A steel box high on the mast holds the truck's network switch and wiring. It is open at the rear, and I'd like you to close it: 200 a year.

Measure from the centre of the box's floor, seen from the truck's front. The opening is 202 wide between the side walls and 211.5 high, and a separate lid closes the top.

Leads go out through your part. At a height of 68 there are four of 5 mm, at 18 and 36 either side of centre. At 78 to the right, one of 6 mm passes at 102 and one of 7 mm at 110. All come with M12 plugs fitted, 15 across, and are drawn in one after another; rubber grommets go round them later. Sharp edges mustn't reach the leads. No load but the odd tug on a lead; indoors.

Nothing loads this panel, so it is a flat 3 mm sheet of S235, laser-cut to 202 x 211.5 and welded between the side walls. Welded in, it also keeps the open ends of the box from spreading.

I group the six leads into three holes, which means three grommets instead of six. The lower leads run in pairs 18 apart, so a 30 mm hole at 27 either side of centre takes a pair and leaves room for the rubber. The other two are only 8 apart and share a 26 mm hole at 78, 106 up.

Plugs decide the smallest size. The last one, 15 across, has to pass beside a lead that is already in: 15 + 7 = 22, which 26 allows. A larger hole there would eat into the 10 mm of sheet left beside the wall.

CAD program (CadQuery, mm):

```python
"""Head back."""

import cadquery as cq

BRACE_Z = 1693
BRACE_T = 45
BRACE_TOP = BRACE_Z + BRACE_T
HEAD_HALF = 105
HEAD_TOP = 1962
SHEET = 3
FOOT_T = 6
SHELL_T = 4
HEAD_Z = BRACE_TOP + FOOT_T
LOOM_HOLE = 26
BACK_PASSES = [(-27, 1812, 30), (27, 1812, 30), (78, 1850, LOOM_HOLE)]

SHELL_H = HEAD_TOP - HEAD_Z - 2 * SHEET - 0.5


def make_head_back():
    back = cq.Workplane("XY").box(2 * (HEAD_HALF - SHELL_T), SHELL_H, SHEET, centered=(True, False, False))
    for x, z, d in BACK_PASSES:
        back = back.cut(cq.Workplane("XY").center(x, z - HEAD_Z).circle(d / 2).extrude(SHEET))
    return back


result = make_head_back()
```
